- This piece carries a rubber tyre on a sewer crawler's driven axle.
- Datum: the axle's end face, lengths positive outward.
- Axle: hexagon 9.94 across flats, corners turned to 10.8, from -9 to 0; round 12 mm inward of -10.5; M6 thread in the end.
- A fixed boss, 32 in diameter, ends at -11.5 and must not be touched.
- Tyre: 120 outside, from -8 to +24.5; bore 72 from -8 to +9, then tapering to 48 at +22.
- Outer disc: 52 in diameter with an 11 mm hole in its middle, seated at +22, with three M3 countersunk screws on a 31 circle.
- Loads: up to 6 N m if one wheel does all the work of its side; 60 N standing, plus knocks.
- Wet grit. The wheel must come off with hand tools.
- 600 a year.

Torque and quick removal settle the middle of this hub. A blind hexagon, 10 across and 8.5 deep, takes the 6 N m at about 60 MPa mean on the flats, which 6061 aluminium stands easily. Its corners have a 1.6 radius so that a small end mill can cut them; the axle's turned corners still clear.

The hexagon's floor is a 4 mm web. One M6 screw clamps that web onto the axle's end, so that the hub's position needn't depend on the cone behind the hexagon. The inner face then stops 1 mm short of the fixed boss. The 12.1 mm bore in that face goes 2 deep, which leaves the hexagon's mouth 0.5 clear of the cone's 10.8 mm shoulder at -9. At 1.5 deep, the hub's hexagon would be 9 long like the axle's: its mouth would meet the shoulder with no gap, and might touch there before the web seats. A 15 mm recess sinks the screw and its washer behind the disc, where a key reaches the screw through the disc's hole.

Outside, an 80 mm flange gives the tyre an inner shoulder, and the rubber is bonded to the cylinder and cone beyond it. Three M3 threads, 8 deep, take the disc.

Everything but the hexagon and the threads is round, so I turn it from bar.

CAD program (CadQuery, mm):

```python
"""Main hub. z runs outward along the axle, whose end face, the brief's datum, lies at z = 71."""

import cadquery as cq
from math import cos, radians, sin, sqrt, tan

SHAFT_D, HEX = 12, 10
HUB_SEAT = 60.5
HEX_START = 62.5  # 0.5 clear of the axle's shoulder, so that the web seats first
AXLE_END = 71
HUB_WEB = 75
TYRE_IN = 63
DISC_Y = 93
DISC_PCD = 31
FLANGE_D = 80
RIM_LINE = [(72, TYRE_IN), (72, 80), (48, DISC_Y)]  # the tyre's seat on the hub
PITCH = {1.6: 0.35, 2: 0.4, 2.5: 0.45, 3: 0.5, 4: 0.7, 5: 0.8, 6: 1, 8: 1, 12: 1, 33: 0.75}  # M8, M12 and M33 are fine threads
CLEAR = {1.6: 1.8, 2: 2.4, 2.5: 2.9, 3: 3.4, 4: 4.5, 5: 5.5, 6: 6.6}
LEAD_IN = 0.3
POINT = 1 / tan(radians(70))


def polar(r, angle):
    return r * cos(radians(angle)), r * sin(radians(angle))


def spun(*corners):
    """A turned piece, from corners (diameter, length along the axis)."""
    return cq.Workplane("XZ").polyline([(d / 2, z) for d, z in corners]).close().revolve(360, (0, 0), (0, 1))


def tapped(d, depth):
    """A blind thread, drilled two pitches deeper."""
    core, floor = round(d - PITCH[d], 2), -depth - 2 * PITCH[d]
    return spun((0, 0), (d, 0), (d, -depth), (core, -depth), (core, floor), (0, floor - core / 2 * POINT))


HUB_BORE = [(CLEAR[6], HEX_START), (SHAFT_D + 0.1, HEX_START), (SHAFT_D + 0.1, HUB_SEAT + LEAD_IN), (SHAFT_D + 0.1 + 2 * LEAD_IN, HUB_SEAT)]


def hub_socket():
    """The blind hexagon, whose floor bears on the axle's end."""
    return (
        cq.Workplane("XY", origin=(0, 0, HEX_START))
        .transformed(rotate=(0, 0, 30))
        .polygon(6, 2 * HEX / sqrt(3))
        .extrude(AXLE_END - HEX_START)
        .edges("|Z")
        .fillet(1.6)
    )


def hub_blank():
    return [*HUB_BORE, (FLANGE_D - 1, HUB_SEAT), (FLANGE_D, HUB_SEAT + 0.5), (FLANGE_D, TYRE_IN), *RIM_LINE, (15, DISC_Y), (15, HUB_WEB), (CLEAR[6], HUB_WEB)]


DISC_HOLES = [polar(DISC_PCD / 2, 90 + 120 * k) for k in range(3)]

hub = spun(*hub_blank()).cut(hub_socket())
for x, y in DISC_HOLES:
    hub = hub.cut(tapped(3, 8).translate((x, y, DISC_Y)))

result = hub
```
